- Four of these hold a robot's equipment deck and central column above its base plate, over the drive motors.
- Datum: top of the base plate. The deck's underside must lie 137 mm above it.
- Layout: the four axes stand on a rectangle of 118 × 84 mm, the 84 mm across the robot.
- Base plate: 6 mm steel with 6.6 mm holes. Deck and column foot: 9 mm of steel together, also with 6.6 mm holes.
- Room: a brake lug comes within 16 mm of the front pillars' axes at rest, and swings up to 3 mm nearer.
- Worst load on the set of four: 78 N m sideways at the deck, with 77 N of side force.
- Indoors. 480 a year.

Sideways, couple and side force together load each pillar with (78 + 77 × 0.068) / (2 × 0.084) = 495 N along its axis. The side force also bends it by 77 / 4 × 68 = 1,300 N mm, if both ends stay clamped. On 16 mm bar that is only 1,300 / 400 = 3 N/mm².

So strength doesn't set the diameter. It needs a broad, square end to stand on, and must still clear the brake lug: 16 − 3 − 8 leaves 5 mm. Drawn 6061-T6 bar of 16 mm fits both, and needs no work on its outside.

The bar is faced to 137 mm, chamfered 0.5 mm, and tapped M6 at both ends. The threads are 16 mm deep, which gives a screw more than two diameters of hold in aluminium. Both ends are alike, so a pillar can't be fitted upside down.

CAD program (FreeCAD, mm):

```python
"""Lower pillar."""

import FreeCAD as App
import Part
from FreeCAD import Vector

TAP_DEPTH = 16
PILLAR_D = 16
LOWER_PILLAR = 137
AHEAD = Vector(1, 0, 0)


def tapped_hole(d, pitch, depth):
    """What drill and tap take out below z = 0."""
    core, floor = (d - pitch) / 2, -depth - 4 * pitch
    tap = Part.makeCylinder(d / 2, depth, Vector(0, 0, -depth))
    drill = Part.makeCylinder(core, -floor, Vector(0, 0, floor))
    tip = Part.makeCone(0, core, 0.6 * core, Vector(0, 0, floor - 0.6 * core))
    return tap.multiFuse([drill, tip]).removeSplitter()


LEAD_IN = 0.5
d = PILLAR_D
length = LOWER_PILLAR
thread = 6
pitch = 1

bar = Part.makeCylinder(d / 2, length)
bar = bar.makeChamfer(LEAD_IN, [e for e in bar.Edges if isinstance(e.Curve, Part.Circle)])

hole = tapped_hole(thread, pitch, TAP_DEPTH)
bar = bar.cut(hole.rotated(Vector(0, 0, 0), AHEAD, 180))
bar = bar.cut(hole.translated(Vector(0, 0, length)))

result = bar
Part.show(result)
```
